Two of these, side by side, tilt a heavy arm about a shoulder shaft. Taking the shaft's axis as datum, the shaft is 36.03 mm in diameter where the piece grips it. The arm's base disc lies level, 41 mm above. A drive pushes fore and aft 150 mm below, through a 12 mm trunnion in a plain bush of 14 mm outside diameter and 15 mm length.

Each piece takes half of the drive's 850 Nm peak, which is 3 kN at the trunnion, and swings 18° either way. Along the shaft there is 17 mm of room between the shaft's collar and a fixed wall. Inductive switches watch for a rear edge that lies 31 mm behind the axis and 70 mm below it. We need 120 a year.

Half the peak torque, 425 Nm, has to pass from the trunnion round the shaft and into the disc above. I cut the piece from 15 mm S235 plate, which leaves 2 mm to the wall and gives the bush its full length. Steel also gives the inductive switches a clear target.

The outline follows the bending: 40 mm wide at the trunnion, 80 mm at the shaft, 92 mm under the disc. Across the shaft's bore the section modulus is 14,500 mm³, so the stress is 29 MPa.

The laser cuts the outline. Both bores are then finished in one set-up, because their 150 mm spacing and parallelism decide whether two levers share the load. The shaft is pressed into its bore. Two M8 threads, 60 mm apart and 17 mm deep, enter the top edge and hold the disc.

The model, in FreeCAD:

```python
"""Lever."""

from math import radians, tan

import FreeCAD as App
import Part
from FreeCAD import Vector

SHOULDER_Z, LEVER, LEVER_T = 790, 150, 15
LEVER_BORE = 36
ROCKER_LOW = 831
LEVER_SCREWS = (-30, 30)
TIGHT = 0.03  # interference of the bush in its bore
THREAD = {8: (1.25, 9, 13, 15)}
Y, Z = Vector(0, 1, 0), Vector(0, 0, 1)


def tapped(shape, point, along, m, depth):
    """A blind tapped hole from a point on a face, with its drilled pilot beyond."""
    pitch = THREAD[m][0]
    pilot, past = (m - pitch) / 2, 2 * pitch
    shape = shape.cut(Part.makeCylinder(m / 2, depth, point, along))
    shape = shape.cut(Part.makeCylinder(pilot, past, point + along * depth, along))
    tip = Part.makeCone(pilot, 0, pilot * tan(radians(31)), point + along * (depth + past), along)
    return shape.cut(tip)


def reamed(shape, point, along, d, depth):
    return shape.cut(Part.makeCylinder(d / 2, depth, point, along))


def seat(shape, point, along, d, depth):
    """A bore with a lead-in."""
    shape = shape.cut(Part.makeCylinder(d / 2, depth, point, along))
    return shape.cut(Part.makeCone((d + 1) / 2, d / 2, 0.5, point, along))


top = ROCKER_LOW - SHOULDER_Z
corners = [(-20, -LEVER), (-40, 0), (-46, top), (46, top), (40, 0), (20, -LEVER)]
points = [Vector(x, 0, z) for x, z in corners]
edges = [Part.LineSegment(a, b).toShape() for a, b in zip(points, points[1:])]
edges.append(Part.Arc(points[-1], Vector(0, 0, -LEVER - 20), points[0]).toShape())
part = Part.Face(Part.Wire(edges)).extrude(Y * LEVER_T)

part = seat(part, Vector(0, 0, 0), Y, LEVER_BORE, LEVER_T)
part = reamed(part, Vector(0, 0, -LEVER), Y, 14 - TIGHT, LEVER_T)
for x in LEVER_SCREWS:
    part = tapped(part, Vector(x, LEVER_T / 2, top), -Z, 8, 17)

result = part
Part.show(result)
```
